A 12 kV bushing has an epoxy core that must not stand bare in rain and dirt. This part covers it and lengthens the path for leakage current.

- Datum: the tank wall's outer face and the bushing's level axis.
- Core: from a collar face at 18 mm, a barrel 86 mm in diameter narrows slightly to a shoulder at 57 to 59 mm. A neck follows, tapering from 42 mm at 63 mm to 35 mm at its end, 216 mm out.
- An 18 mm copper rod leaves the core's end, and stays round up to 241 mm. Water must not get in between rod and core.
- Creepage from the collar face to the rod: at least 372 mm.
- A hard washer of aramid paper, 0.76 mm thick with a 99 mm bore, is slid over the finished bushing from outside, down to the collar. A metal clamp ring with a 101 mm bore follows it.
- Sun, frost, rain and dirt, with little attention.
- Quantity: 3,000 a year, two per breaker.

From collar to rod, a plain cover would offer some 230 mm of surface, and 372 is asked. Six sheds make up the difference. Out and back they give about 295 mm; barrel, shoulder, necks and nose add about 180, and the radii take back some 20. That makes about 455 mm.

The cover is silicone, injected on the primed core, so it bonds without a gap and sheds water. It is 3 mm thick and closes over the core's end onto the rod, where it seals the joint between copper and epoxy.

The paper washer limits the sheds, as its bore is narrower than the clamp ring's. The largest shed is 98 mm across and passes the 99 mm bore with 0.5 mm all round, and with 0.2 mm at the mould's ridges, where the soft rim gives if it touches; the others step down to 84 mm at the tip. They stand 23.5 mm apart, with about 21 mm of air between their rims. The mould parts along the axis, and leaves a ridge 0.8 mm wide and 0.3 mm high on both sides.

The part in CadQuery (millimetres):

```python
"""Straight sheds."""

import cadquery as cq

ROD_D = 18
ROOT_D = 92
SKIN = 3
COLLAR_H = 18
SHED_PITCH, SHED_RS = 23.5, (49, 48, 47, 45.5, 44, 42)  # 456 of creepage at least
NECK_R, NOSE_R, SHED_L = 24, 20.5, 156
SEAM_W, SEAM_H = 0.8, 0.3  # the mould's parting line runs over the sheds on both sides
NECK_STRAIGHT = 63  # where the sheds begin: from the wall


def outline(*points):
    """A polygon; a third number on a point rounds that corner."""
    corners = [p[:2] for p in points]
    sketch = cq.Sketch().polygon(corners + corners[:1])
    for p in points:
        if len(p) == 3:
            nearest = cq.selectors.NearestToPointSelector((p[0], p[1], 0))
            sketch = sketch.reset().vertices(nearest).fillet(p[2])
    return sketch.reset()


def turn(*points):
    """Revolves a profile of (radius, z)."""
    return cq.Workplane("XZ").placeSketch(outline(*points)).revolve(360, (0, 0, 0), (0, 1, 0))


def bushing_root(inset):
    """From the collar to the first shed, inset under the skin's outside."""
    r, neck, shoulder = ROOT_D / 2 - inset, NECK_R - inset, NECK_STRAIGHT - 1 - inset
    return turn(
        (0, COLLAR_H),
        (r, COLLAR_H),
        (r - 2, shoulder - 2, 7 - inset),
        (neck, shoulder),
        (neck, NECK_STRAIGHT),
        (0, NECK_STRAIGHT),
    )


def core_outside():
    cone = turn((0, 0), (NECK_R - SKIN, 0), (NOSE_R - SKIN, SHED_L - SKIN), (0, SHED_L - SKIN))
    return bushing_root(SKIN).union(cone.translate((0, 0, NECK_STRAIGHT)))


profile = []
for k, r in enumerate(SHED_RS):
    z = 7 + k * SHED_PITCH
    neck = NECK_R + (NOSE_R - NECK_R) * z / SHED_L
    profile += [(neck, z - 2, 2.5), (r, z - 1.1, 1), (r, z + 1.1, 1), (neck, z + 6.5, 3.5)]
section = [(0, 0), (NECK_R, 0), *profile, (NOSE_R, SHED_L, 4), (0, SHED_L)]

seam_edge = outline(*section).wires().val().offset2D(SEAM_H)[0]
seam = cq.Sketch().face(seam_edge).polygon(
    [(ROD_D, 1), (ROOT_D, 1), (ROOT_D, SHED_L - 5), (ROD_D, SHED_L - 5), (ROD_D, 1)],
    mode="i",
)
ridge = cq.Workplane("XZ").placeSketch(seam).extrude(SEAM_W / 2, both=True)

sheds = turn(*section)
for side in (0, 180):
    sheds = sheds.union(ridge.rotate((0, 0, 0), (0, 0, 1), side))

bore = cq.Workplane("XY", origin=(0, 0, NECK_STRAIGHT)).circle(ROD_D / 2).extrude(SHED_L)
skin = (
    bushing_root(0)
    .union(sheds.translate((0, 0, NECK_STRAIGHT)))
    .cut(core_outside())
    .cut(bore)
)

result = skin
```
